- What it does: shields the right hip drive and its electronics on a wearable walking machine. The child's hand and the therapist's legs brush against it.
- Datum: the hip axis and the drive's inner face; x down the thigh, z outward.
- Drive and carrier: the carrier is 76 mm wide (88 mm at the ears for the two lower screws) and runs down to x = 143, with its outer face at z = 44 and two flanges on that face up to z = 51; the motor, 53 mm across, ends at z = 58.5.
- Circuit board: x −16 to 90, up to 48 mm wide, top at z = 62.6. Its screw heads reach z = 64.3 at x = 85, 16 mm off the centre line.
- Screws: three M3 from the inner side, at x = −46 on the centre line and x = 86, 40 mm to each side.
- Slide guide: 84 mm wide, leaves downward from x = 100, below z = 36.
- Cuff bracket: 42 to 50 mm ahead of the centre line, from x = 112, up to z = 46.
- Cable lugs: two, 19 mm wide, rise through the rear wall near x = −42 and x = 71.
- Pan: a plate of the cover's outline, 1.6 mm thick, closes it on the inner side at z = 36 and carries the cable lugs.
- Doorways limit the width: stay below z = 80.
- 50 a year.

Hands and legs brush this cover, so it should be shallow and have no sharp edge. Seen from the side it is a teardrop, 204 mm long and 130 mm wide round the drive, tapering down the thigh to where the guide leaves.

The top is two shallow faces that meet in a ridge at z = 71. They fall 0.15 mm for each millimetre sideways. The fold stiffens a skin of 1.6 mm, and the height lies over the middle, where the board is. At the board's outer screws the inside still clears the heads by about 1.5 mm. From z = 50 the walls round inward to meet the roof.

These sloping, curved faces would need a shaped tool in any moulding process. Printed in PA12 and painted, they need none.

Bosses inside hold M3 inserts for the three screws, so the outer face stays unbroken. The lower end is cut out for the carrier, and the rear wall for the cable lugs. The guide leaves below the rim, and the cuff bracket passes 0.8 mm ahead of the front wall.

The lower cut-out is 45 mm wide to each side of the centre line, so that the wall ends square at x = 99.5. A cut of 42.5 mm would clear the carrier, but beside it the wall would thin from 1.4 mm at x = 99.5 to nothing at x = 106, a sharp edge on each side. The pan has the same outline, so its designer is asked to widen its cut-out from 42.5 to 45 mm to each side as well.

CAD program (CadQuery, mm):

```python
"""Hip cover right."""

import math
import cadquery as cq

CARRIER_Z = (36, 44)
LONG_COVER_BOLTS = [(-46, 0), (86, 40), (86, -40)]
GUIDE_X = (100, 172)
GUIDE_HALF = 42
CAP_X = (144, 172)
SKIN = 1.6
PAN_T = 1.6
RIDGE_Z = 71
ROOF_FALL = 0.15
GROMMET_Z = 50
HIP_COVER = [(-67, 79, 60), (137, 36, 34)]
HIP_ROOF = [(-75, 4), (10, 0), (85, 1), (145, 9)]
SHOULDER = [(0, 50), (0.6, 55), (2.5, 60), (6, 65), (13, 72)]  # the hip's
BUS_PLUG_X = 71
BUS_D = 7
GROMMET_WALL = 1.5
GROMMET_L = 10
HIP_EXITS = {"in": (-42, 55, 112), "out": (BUS_PLUG_X, 50, 90)}  # x, y, heading


def posts(points, d, z0, z1):
    return cq.Workplane(origin=(0, 0, z0)).pushPoints(points).circle(d / 2).extrude(z1 - z0)


def outline(by):
    """The cover's rounded outline, moved inward."""
    (x0, y0, r0), (x1, y1, r1) = HIP_COVER
    slope = (y1 - y0) / (x1 - x0)
    a, b = x0 + by, x1 - by
    ya, yb = [y0 + slope * (x - x0) - by * math.hypot(1, slope) for x in (a, b)]
    return (
        cq.Sketch()
        .polygon([(a, -ya), (b, -yb), (b, yb), (a, ya), (a, -ya)])
        .vertices("<X")
        .fillet(r0 - by)
        .reset()
        .vertices(">X")
        .fillet(r1 - by)
        .reset()
    )


def crowned(wall):
    """An upright wall from the pan, rounding inward through the rows of SHOULDER (inset, height). With a wall: the room inside it."""
    rows = [
        outline(by + wall).faces().val().outerWire().moved(cq.Location(cq.Vector(0, 0, z - wall * (by > 0))))
        for by, z in SHOULDER
    ]
    foot = CARRIER_Z[0] - wall
    upright = cq.Workplane(origin=(0, 0, foot)).placeSketch(outline(wall)).extrude(SHOULDER[0][1] - foot)
    return upright.union(cq.Workplane(obj=cq.Solid.makeLoft(rows)))


def ridged(wall):
    """Two shallow faces that meet in a ridge along the link."""
    half = 90
    gables = []
    for x, fall in HIP_ROOF:
        z = RIDGE_Z - wall - fall
        eaves = z - half * ROOF_FALL
        points = [(-half, 0), (half, 0), (half, eaves), (0, z), (-half, eaves)]
        gables.append(cq.Wire.makePolygon([cq.Vector(x, y, h) for y, h in points], close=True))
    roof = cq.Workplane(obj=cq.Solid.makeLoft(gables))
    return roof.intersect(crowned(wall))


def exit_lug(x, y, heading, gap):
    foot = CARRIER_Z[0] - PAN_T
    half = BUS_D / 2 + 6 + gap
    top = GROMMET_Z + BUS_D / 2 + 2 * GROMMET_WALL + 0.5 + gap
    return (
        cq.Workplane()
        .box(GROMMET_L + 2 * gap, 2 * half, top - foot, centered=(True, True, False))
        .edges("|X and >Z")
        .fillet(1.5)
        .rotate((0, 0, 0), (0, 0, 1), heading)
        .translate((x, y, foot))
    )


def guide_relief():
    """Where the carrier passes out of the cover, cut wide enough to end the side walls square."""
    x0 = GUIDE_X[0] - 0.5
    return (
        cq.Workplane()
        .box(CAP_X[0] - x0, 2 * (GUIDE_HALF + 3), CARRIER_Z[1] + 0.3, centered=(False, True, False))
        .translate((x0, 0, 0))
    )


def make_hip_cover_left():
    room = ridged(SKIN).cut(posts(LONG_COVER_BOLTS, 8.5, CARRIER_Z[1], RIDGE_Z))
    cover = (
        ridged(0)
        .cut(room)
        .cut(posts(LONG_COVER_BOLTS, 4, CARRIER_Z[1], CARRIER_Z[1] + 7))
        .cut(guide_relief())
    )
    for x, y, heading in HIP_EXITS.values():
        cover = cover.cut(exit_lug(x, y, heading, 0.4))
    return cover


result = make_hip_cover_left().mirror("XZ")
```
